- Leads two coil wires out through the wall of a clutch's steel body, without chafing, and takes any tug on them.
- Datum: the body's outer surface, 95 mm across. A radial 7 mm hole goes in from it and opens into the coil's pocket at 11.5 mm.
- The hole's centre is 7.5 mm above the lower edge of a rim 13.5 mm high.
- Wires: two, 1.7 mm each, in a sleeve 4.4 mm thick.
- A one-ear clamp, 6.4 mm inside and 2.5 wide, closes on the bush outside the body.
- The coil is potted after fitting, and resin runs into the hole.
- Indoors, warm, 24 V. 1,500 a year.

A tug on the lead must end in the bush and not at the coil. The material has to insulate, spare the wires and yield under a clamp, so I turn it from PA6 rod; so small a round piece needs no mould.

The shank is 6.9 mm and 11 mm long, which leaves a film of resin in the 7 mm hole and stops short of the coil's pocket. A groove 0.3 mm deep round it lets the resin key in. A 9.5 mm collar rests on the body and sets the depth; it stays within the 13.5 mm rim.

Outside the collar stands a nose of 6.4 mm, 2.8 mm long, just enough for the 2.5 mm clamp. With a 4.8 mm bore its wall is 0.8 mm, thin enough for the clamp to press it inward. Resin in the bore holds the two wires. The bore's outer edge is chamfered where the lead bends.

The part in OpenSCAD (millimetres):

```openscad
// Lead bush. Its inner end is at z = 0 and z points out of the body, whose outer surface is at z = 11.

$fn = 96;

EDGE = 0.5;
GLUE = 0.1;
BUSH_D = 7;
BUSH_DEPTH = 11;
LEAD_HOLE = 4.8;
BUSH_COLLAR = 9.5;
BUSH_NOSE = 6.4;
BUSH_NECK = BUSH_DEPTH + 3;
CLAMP_W = 2.5;
BUSH_L = BUSH_NECK + CLAMP_W + 0.3;
BUSH_OUT = [
    [(BUSH_D - GLUE) / 2 - EDGE, 0],
    [(BUSH_D - GLUE) / 2, EDGE],
    [(BUSH_D - GLUE) / 2, BUSH_DEPTH],
    [BUSH_COLLAR / 2 - 0.3, BUSH_DEPTH],
    [BUSH_COLLAR / 2, BUSH_DEPTH + 0.3],
    [BUSH_COLLAR / 2, BUSH_NECK - 0.3],
    [BUSH_COLLAR / 2 - 0.3, BUSH_NECK],
    [BUSH_NOSE / 2, BUSH_NECK],
    [BUSH_NOSE / 2, BUSH_L - 0.2],
    [BUSH_NOSE / 2 - 0.2, BUSH_L]
];
BUSH_IN = [
    [LEAD_HOLE / 2 + 0.3, BUSH_L],
    [LEAD_HOLE / 2, BUSH_L - 0.3],
    [LEAD_HOLE / 2, 0]
];
BUSH_GROOVES = [[6.3, 4, 1], [7.5, BUSH_DEPTH + 1, 1]];  // the coil's resin keys into the first, and grips the wires in the bore

// Half the section of the bush, beside the z axis.
module half_section() {
    difference() {
        polygon(concat(BUSH_OUT, BUSH_IN));
        for (g = BUSH_GROOVES)
            translate([g[0] / 2, g[1]])
                square([3, g[2]]);
    }
}

rotate_extrude()
    half_section();
```
